A model servo needs a top cover that closes its gear room and mounts it to a tray. Heights are from the servo's base, x from its middle toward the motor end; axes lie at y = 0.
- Seam at z 24.4, over a lip 38.9 x 18.4 mm and 0.6 mm high.
- Mounting: in a tray's cut-out of 41 x 20.5 mm, by four rubber grommets, 4.5 mm neck, 2.4 mm groove and flanges 8.8 mm long in y, on 49 x 10 mm, underside at z 28.3; up to 50 N along each screw.
- Upper bearing: 10 mm outside, x -9.9, z 35.1 to 37.6, 140 N. A 5.9 mm shaft passes out; the horn turns above z 39.2.
- Pins, 1.5 mm: x 1.1 to z 36.6, x 10.1 to z 37.1. Gears reach z 34.9; the one at x 1.1 is recessed 1.3 mm, 9 mm wide. In the cover they are 16.8 mm across at x -9.9 (up to z 31.1), 14.7 mm at x 1.1 and 15 mm at x 10.1.
- The output's 3 mm nub, 7.1 mm long, top at z 34.4, must stop at ±100° from the lead end under 0.71 N m.
- Screws, 2 mm, from below to z 31.6: x ±17.9, y ±7.65.
- A thin label on top.
- Yearly need: 100,000.

Polycarbonate, injection moulded and parted under the lugs, so the core forms the gear room, bearing seat and pin sockets together and keeps them in line.

The bearing's top is at z 37.6 and the roof is flat at z 38, which would leave almost nothing over it. A ring round the shaft rises to z 39, still under the horn, and leaves at least 0.8 mm there. The seat's shoulder touches the outer ring only.

Pin bosses hang from the roof and are tied to the side walls by 1 mm ribs. Two more ribs, 2.4 mm wide, stop the nub. They meet it about 6.1 mm from the axis, so the stall torque presses with 115 N.

The lugs are 2.4 mm thick. With 50 N at a hole 4.4 mm from the end wall, a 10 mm half-width sees 23 MPa even without its rib and gusset. The holes are open at the end, so that grommets slide in. The screws form their threads in four corner posts.

CAD program (CadQuery, mm):

```python
"""Gear cover."""

from math import radians, sqrt, tan
import cadquery as cq

LENGTH, WIDTH, HEIGHT, CORNER = 40.5, 20, 38, 1.8
SEAM_HIGH = 24.4
COVER_DRAFT, EDGE, SEAM_GROOVE = 2, 0.3, 0.15
WALL = 1.25
DRAFT = 0.6
LIP_HEIGHT = 0.6
LIP_INSET = 0.7
SCREW_X, SCREW_Y = 17.9, 7.65
SCREWS = [(i * SCREW_X, j * SCREW_Y) for i in (-1, 1) for j in (-1, 1)]
SCREW_LENGTH = 30
SCREW_CLEAR = 2.2
SCREW_PILOT = 1.7
POST_R = 2.16
HEAD_SEAT = 1.6
LUG_Z, LUG_THICK, LUG_SPAN, LUG_CORNER = 28.3, 2.4, 54.2, 1.2
LUG_TOP = LUG_Z + LUG_THICK
MOUNT_X, MOUNT_Y, MOUNT_HOLE, MOUNT_SLOT = 49, 10, 4.4, 2.9
RIB_WIDTH, RIB_TOP, RIB_END, GUSSET_WIDTH, GUSSET_END = 1.15, 32.4, 25.6, 0.9, 22.4
END_X, SHOULDER_Z, EAVE_Z, BEVEL = 20.1, 33.2, 36.6, 2.55
TOWER_X, TOWER_R = -9.2, 10.7
SLOPE = [(14, EAVE_Z), (17.2, 35.3), (19.4, 33.9)]
ROLL_OVER = [(18.4, 34.7), (19.65, 33.4), (END_X, 32.2)]  # between the gussets the slope rounds into the end wall
CROWN_BLEND = 2
RING_OUT, RING_IN, RING_TOP, RING_FLOOR, SPLINE_HOLE = 6.2, 4.2, 39, 38.6, 6.6
GROOVE_X, GROOVE_PITCH, GROOVE_WIDTH, GROOVE_DEPTH, GROOVE_LOW, GROOVE_IN = -2.65, 2.35, 1.3, 0.4, 32.4, 5.3
LABEL_X, LABEL_LENGTH, LABEL_WIDTH, LABEL_CORNER, LABEL_THICK = 6.1, 10, 13.4, 0.6, 0.1
ATTIC_Z, ATTIC_WALL = 31.8, 1.35  # the narrower room over the output wheel
MOTOR_PINION, WHEEL_1 = (0.3, 10, 0.2), (0.3, 50, -0.2)
OUTPUT_X = -9.9
CENTRE_X = OUTPUT_X + 11
MOTOR_X = CENTRE_X + WHEEL_1[0] * (WHEEL_1[1] + MOTOR_PINION[1]) / 2
END_PLAY = 0.1
FLOAT = 0.2
GEARS_TOP = 34.9
OUTPUT_Z, FACE_4 = 26, 5.1
DISH_3 = 1.3
PIN_D = 1.5
PIN_BOSS = 4
ROOF_RIB = 1
CENTRE_PIN, CENTRE_PIN_Z, END_PIN, END_PIN_Z = 16, 20.6, 12, 25.1
PUSH_FIT = 0.01
SLIP_FIT = 0.01
BEARING_D = 10
BEARING_WIDTH = 2.5
UPPER_BEARING_Z = 35.1
TRAVEL = 100
NUB_WIDTH = 3
STOP_WIDTH = 2.4
STOP_Z = OUTPUT_Z + FACE_4 + 0.3


def level(z, x=0.0):
    return cq.Workplane("XY", origin=(x, 0, z))


def side_view(half):
    """The XZ plane moved to y = half, to be extruded by 2 * half."""
    return cq.Workplane("XZ", origin=(0, half, 0))


def rounded(length, width, corner):
    return cq.Sketch().rect(length, width).vertices().fillet(corner)


def outline(z, inset=0.0):
    """The case's plan at height z, drawn in by inset."""
    return level(z).placeSketch(rounded(LENGTH - 2 * inset, WIDTH - 2 * inset, max(CORNER - inset, 0.4)))


def discs(z, d, *places):
    """Circles of diameter d at height z."""
    return level(z).pushPoints(list(places)).circle(d / 2)


def turned(points, x=0.0):
    """A half section of (r, z) corners, revolved about the upright axis through x."""
    return cq.Workplane("XZ").polyline([(x + r, z) for r, z in points]).close().revolve(360, (x, 0), (x, 1))


def socket(mouth, floor, d, x=0.0, lead_in=0.2):
    """A round seat with a lead-in, from its mouth to its floor."""
    way = 1 if floor > mouth else -1
    return turned([(0, mouth), (d / 2 + lead_in, mouth), (d / 2, mouth + way * lead_in * 1.5), (d / 2, floor), (0, floor)], x)


def cover_half_width(z):
    return WIDTH / 2 - (z - LUG_Z) * tan(radians(COVER_DRAFT))


def tower_plan(z, inset, x_end):
    """The plan of the gear cover's hood: round at the cable end, square at x_end."""
    half, r = cover_half_width(EAVE_Z) - inset, TOWER_R - inset
    x = TOWER_X - sqrt(r * r - half * half)
    return (
        level(z)
        .polyline([(x, -half), (x_end, -half), (x_end, half), (x, half)])
        .threePointArc((TOWER_X - r, 0), (x, -half))
        .close()
        .val()
    )


def cover_skin():
    """The gear cover's outer shape as one solid."""
    tip, eave_half = LUG_SPAN / 2 + 1, cover_half_width(EAVE_Z)
    skin = level(LUG_Z).placeSketch(rounded(LUG_SPAN, WIDTH, LUG_CORNER)).extrude(EAVE_Z - LUG_Z, taper=COVER_DRAFT)

    # side view: the curved slope to the far lug, and the shoulder's fall to the near one
    above = (
        side_view(WIDTH)
        .moveTo(*SLOPE[0])
        .threePointArc(SLOPE[1], SLOPE[2])
        .lineTo(GUSSET_END, LUG_TOP)
        .lineTo(tip, LUG_TOP)
        .lineTo(tip, HEIGHT)
        .lineTo(-tip, HEIGHT)
        .lineTo(-tip, LUG_TOP)
        .lineTo(-GUSSET_END, LUG_TOP)
        .lineTo(-END_X, SHOULDER_Z)
        .lineTo(-END_X, EAVE_Z)
        .close()
        .extrude(2 * WIDTH)
        .edges("|Y")
        .filter(lambda e: SLOPE[0][0] - 0.01 < e.Center().x < GUSSET_END + 0.01 or abs(e.Center().x + GUSSET_END) < 0.01)
        .fillet(0.8)
    )
    skin = skin.cut(above)

    # shoulders beside the round tower
    tower_foot = TOWER_R + (EAVE_Z - SHOULDER_Z) * tan(radians(COVER_DRAFT))
    tower = turned([(0, SHOULDER_Z), (tower_foot, SHOULDER_Z), (TOWER_R, EAVE_Z), (0, EAVE_Z)], TOWER_X)
    shoulders = level(SHOULDER_Z, TOWER_X - tip / 2).rect(tip, 2 * WIDTH).extrude(EAVE_Z - SHOULDER_Z).cut(tower)
    skin = skin.cut(shoulders)

    # soft edges where the roof, shoulders and lugs meet the outer walls
    def is_soft(e):
        p = e.positionAt(0.5)
        if p.z <= LUG_TOP - 0.01 or abs(e.tangentAt(0.5).z) >= 0.9:
            return False
        return abs(p.y) > eave_half - 0.01 or abs(p.x) > RIB_END or (p.x < 0 and p.z > SHOULDER_Z + 1)

    skin = skin.edges().filter(is_soft).fillet(EDGE)

    # end walls between the gussets
    between = cover_half_width(SHOULDER_Z) - GUSSET_WIDTH
    skin = skin.cut(
        level(SHOULDER_Z + 1)
        .rarray(2 * END_X + 6, 1, 2, 1)
        .rect(6, 2 * between)
        .extrude(LUG_TOP - SHOULDER_Z - 1, taper=2)
    )
    skin = skin.cut(
        side_view(between)
        .moveTo(*ROLL_OVER[0])
        .threePointArc(ROLL_OVER[1], ROLL_OVER[2])
        .lineTo(END_X + 1, ROLL_OVER[2][1])
        .lineTo(END_X + 1, ROLL_OVER[0][1])
        .close()
        .extrude(2 * between)
    )

    # bevelled crown
    crown = cq.Solid.makeLoft(
        [tower_plan(EAVE_Z - 0.1, EDGE - 0.1, SLOPE[0][0]), tower_plan(HEIGHT, BEVEL, SLOPE[0][0] - BEVEL)], True
    )
    skin = skin.union(
        cq.Workplane(obj=crown).edges().filter(lambda e: e.positionAt(0.5).z > EAVE_Z + 0.1).fillet(CROWN_BLEND)
    )

    # skirt under the lugs, its edge broken at the seam
    skin = skin.union(outline(LUG_Z).extrude(SEAM_HIGH - LUG_Z, taper=DRAFT))
    skin = skin.faces("<Z").edges().chamfer(SEAM_GROOVE)

    # a round-backed rib on each lug
    rib = (
        side_view(RIB_WIDTH / 2)
        .polyline([(END_X - 0.3, LUG_Z + 1), (RIB_END, LUG_Z + 1), (RIB_END, LUG_TOP + 0.45), (END_X - 0.3, RIB_TOP)])
        .close()
        .extrude(RIB_WIDTH)
        .edges()
        .filter(lambda e: e.positionAt(0.5).z > LUG_Z + 1.1 and e.positionAt(0.5).x > END_X)
        .fillet(0.45)
    )
    skin = skin.union(rib).union(rib.mirror("YZ"))

    # ring round the spline
    ring = (
        cq.Workplane("XZ")
        .polyline([(OUTPUT_X + r, z) for r, z in (
            (RING_OUT - 1.2, RING_TOP), (RING_IN + 0.3, RING_TOP), (RING_IN, RING_FLOOR), (0, RING_FLOOR), (0, HEIGHT), (RING_OUT, HEIGHT))])
        .radiusArc((OUTPUT_X + RING_OUT - 1.2, RING_TOP), -1.3)
        .close()
        .revolve(360, (OUTPUT_X, 0), (OUTPUT_X, 1))
    )
    skin = skin.union(ring)

    # three grooves over each bevel
    narrowing = 2 * (HEIGHT - GROOVE_LOW) * tan(radians(DRAFT))
    slot = (
        level(HEIGHT)
        .slot2D(8, GROOVE_WIDTH, 90)
        .workplane(offset=GROOVE_LOW - HEIGHT)
        .slot2D(8 - narrowing, GROOVE_WIDTH - narrowing, 90)
        .loft(ruled=True)
    )
    groove_bed = (
        cq.Workplane("YZ", origin=(-LENGTH / 2, 0, 0))
        .polyline([
            (0, GROOVE_LOW - 1), (WIDTH / 2 + 0.6, GROOVE_LOW - 1), (cover_half_width(GROOVE_LOW) - GROOVE_DEPTH, GROOVE_LOW + 0.4),
            (eave_half - GROOVE_DEPTH, EAVE_Z - 0.25), (eave_half - BEVEL - 0.1, HEIGHT - GROOVE_DEPTH), (0, HEIGHT - GROOVE_DEPTH)])
        .close()
        .extrude(LENGTH)
    )
    for i in (-1, 0, 1):
        groove = slot.translate((GROOVE_X + i * GROOVE_PITCH, GROOVE_IN + 4, 0)).cut(groove_bed)
        skin = skin.cut(groove).cut(groove.mirror("XZ"))

    # label recess
    skin = skin.cut(
        level(HEIGHT, LABEL_X)
        .placeSketch(rounded(LABEL_LENGTH + 0.3, LABEL_WIDTH + 0.3, LABEL_CORNER + 0.15))
        .extrude(-LABEL_THICK)
    )

    # open-ended mounting holes
    skin = skin.cut(level(LUG_TOP).rarray(MOUNT_X, MOUNT_Y, 2, 2).circle(MOUNT_HOLE / 2).extrude(-LUG_THICK, taper=DRAFT))
    skin = skin.cut(level(LUG_TOP).rarray(MOUNT_X + 4, MOUNT_Y, 2, 2).rect(4, MOUNT_SLOT).extrude(-LUG_THICK, taper=DRAFT))
    return skin


rebate_top, ceiling = SEAM_HIGH + LIP_HEIGHT, HEIGHT - WALL
seat_r, seat_top = (BEARING_D - PUSH_FIT) / 2, UPPER_BEARING_Z + BEARING_WIDTH + END_PLAY
pins = ((CENTRE_X, GEARS_TOP - DISH_3 + END_PLAY, CENTRE_PIN_Z + CENTRE_PIN), (MOTOR_X, GEARS_TOP + END_PLAY, END_PIN_Z + END_PIN))  # x, boss's face, pin's top
cover = cover_skin().cut(outline(SEAM_HIGH, LIP_INSET).extrude(LIP_HEIGHT, taper=DRAFT))

# the gear room follows the skin
room = outline(rebate_top, WALL).extrude(ATTIC_Z - rebate_top, taper=DRAFT)
steps = ((ATTIC_Z, ATTIC_WALL), (EAVE_Z - 0.8, ATTIC_WALL + 0.05), (ceiling, BEVEL + 0.7))
attic = cq.Solid.makeLoft([tower_plan(z, inset, END_X - WALL - 0.2 - inset / 10) for z, inset in steps], True)
room = room.union(cq.Workplane(obj=attic))
room = room.cut(
    side_view(WIDTH)
    .polyline([(SLOPE[0][0] - BEVEL - 0.3, ceiling), *[(x - 0.6, z - 1.1) for x, z in SLOPE],
               (END_X, ATTIC_Z - 0.2), (END_X, HEIGHT), (SLOPE[0][0] - BEVEL - 0.3, HEIGHT)])
    .close()
    .extrude(2 * WIDTH)
)

# left standing in it: screw posts, the bearing's boss, two pin bosses tied to the side walls, and two stop ribs for the output gear's nub
room = room.cut(discs(rebate_top, 2 * POST_R, *SCREWS).extrude(ceiling - rebate_top, taper=-DRAFT))
room = room.cut(discs(UPPER_BEARING_Z, 2 * (seat_r + WALL), (OUTPUT_X, 0)).extrude(ceiling - UPPER_BEARING_Z, taper=-2))
for x, boss_z, _ in pins:
    room = room.cut(discs(boss_z, PIN_BOSS, (x, 0)).extrude(ceiling - boss_z, taper=-2))
    room = room.cut(level(GEARS_TOP + 0.4, x).rect(ROOF_RIB, WIDTH).extrude(ceiling - GEARS_TOP - 0.4, taper=-2))
for side in (-1, 1):
    stop = (
        level(STOP_Z)
        .center(seat_r + 0.2 + 4 / 2, side * (NUB_WIDTH + STOP_WIDTH) / 2)
        .rect(4, STOP_WIDTH)
        .extrude(ceiling - STOP_Z, taper=-DRAFT)
        .rotate((0, 0, 0), (0, 0, 1), 180 + side * TRAVEL)
        .translate((OUTPUT_X, 0, 0))
    )
    room = room.cut(stop)
cover = cover.cut(room)

# seat of the upper bearing, whose shoulder catches the outer ring only
cover = cover.cut(
    turned([(0, UPPER_BEARING_Z), (seat_r + 0.2, UPPER_BEARING_Z), (seat_r, UPPER_BEARING_Z + 0.3), (seat_r, seat_top), (seat_r - 0.7, seat_top),
            (SPLINE_HOLE / 2 + 0.05, seat_top + 0.1), (SPLINE_HOLE / 2, RING_FLOOR), (0, RING_FLOOR)], OUTPUT_X)
)

# pin sockets and screw pilots
for x, boss_z, pin_top in pins:
    cover = cover.cut(socket(boss_z, pin_top + FLOAT, PIN_D + SLIP_FIT, x))
cover = cover.cut(discs(rebate_top, SCREW_PILOT + 0.08, *SCREWS).extrude(HEAD_SEAT + SCREW_LENGTH + 0.6 - rebate_top, taper=DRAFT))
cover = cover.cut(discs(rebate_top, SCREW_CLEAR, *SCREWS).extrude(0.4, taper=30))

result = cover
```
